A charging receiver stands on an upright bracket at the end of a robot. Your part ties the bracket's top to the body behind it, so that the receiver doesn't rock when the robot bumps its dock.

Take the datum on the bracket's flat back, at mid-width and at the level of its upper holes. Those are 5.5 mm holes at x ±88. The body's skin faces them 20.7 mm away at that level, and leans back by 6.5°, so the gap widens upward. It has 5.5 mm holes at x ±50, on the same level. Screws can only come from the receiver's front and from inside the body; nobody can reach into the gap.

A hard push on the dock puts 270 N through the part. It stands in the rain. We need 50 a year.

Nothing can be held in the gap, so the part must carry its own threads on both faces. A solid bar does that: 6061, sawn from a bevelled strip and painted.

One face is upright and the other leans by 6.5°, so both screwed joints seat flat. The depth is 20.7 mm at mid-height, from 19.8 at the bottom to 21.6 at the top. A height of 16 mm leaves 5.5 mm of metal above and below an M5 thread. The length of 196 mm runs 10 mm past the outer screws.

The threads are blind, 10 mm deep from the bracket and 11 mm from the skin, so that water can't run through the bar into the body. They sit at different x, so they don't meet. The push is slight: 270 N over 196 × 16 mm is below 0.1 MPa.

CAD program (build123d, mm):

```python
"""Charger stay. The origin is the brief's datum; x runs from the bracket to the skin, y up, and z along the bar, which is the brief's x."""

import math
from build123d import *

HEAVY = 3
SILL = 266
HALF_LENGTH = 387
LEAN = 6.5
BRACKET_Y = -393
PAD = 196
PAD_Z = 333
PAD_SCREW = 88
STAY_H = 16
STAY_SCREW_X = 50
STAY_Z = PAD_Z + PAD_SCREW - SILL
PITCH = {3: 0.5, 4: 0.7, 5: 0.8, 6: 1, 8: 1.25, 16: 1.5, 18: 1}
DOWN = (Align.CENTER, Align.CENTER, Align.MAX)
CUT = Mode.SUBTRACT


def polar(r, degrees):
    return r * math.cos(math.radians(degrees)), r * math.sin(math.radians(degrees))


def sites(out, points):
    """Places on a face, each with its z along the face's outward normal."""
    return [Plane(p, z_dir=out).location for p in points]


def drill(at, d, depth, blind=False):
    with Locations(*at):
        Cylinder(d / 2, depth, align=DOWN, mode=CUT)
    if blind:
        with Locations(*[place * Pos(0, 0, -depth) for place in at]):
            Cone(0, d / 2, d / 2 / math.tan(math.radians(59)), align=DOWN, mode=CUT)


def tap(at, size, depth, blind=False):
    drill(at, size, depth)
    if blind:
        drill(at, size - PITCH[size], depth + 2.5 * PITCH[size], blind=True)


def rounded(plane, points, radii):
    """A polygon with a radius for all corners, or one for each."""
    radii = radii if isinstance(radii, list) else [radii] * len(points)
    with BuildSketch(plane) as shape:
        Polygon(*points, align=None)
        for point, r in zip(points, radii):
            if r:
                fillet(shape.vertices().sort_by_distance(Vector(*point))[0], r)
    return shape.sketch


def mirrored(half):
    """A whole outline, anticlockwise, from its +x half."""
    return [*half, *[(-x, y) for x, y in half[::-1]]]


def end_y(z, out=0):
    """Half the length of the skin at a height above the sill, moved outward by out."""
    return HALF_LENGTH + out / math.cos(math.radians(LEAN)) - z * math.tan(math.radians(LEAN))


STAY_SCREWS = mirrored([(STAY_SCREW_X, STAY_Z)])
PAD_UPPER = mirrored([(PAD_SCREW, PAD_SCREW)])


def stay_depth(up):
    """From the bracket's back to the leaning skin."""
    return -BRACKET_Y - HEAVY - end_y(STAY_Z + up)


STAY_SECTION = [(0, -STAY_H / 2), *[(stay_depth(up), up) for up in (-STAY_H / 2, STAY_H / 2)], (0, STAY_H / 2)]

with BuildPart() as stay:
    extrude(rounded(Plane.XY, STAY_SECTION, 0), PAD / 2, both=True)
    tap(sites((-1, 0, 0), [(0, 0, z) for z, _ in PAD_UPPER]), 5, 10, blind=True)
    tap(sites((*polar(1, -LEAN), 0), [(stay_depth(0), 0, z) for z, _ in STAY_SCREWS]), 5, 11, blind=True)

result = stay.part
```
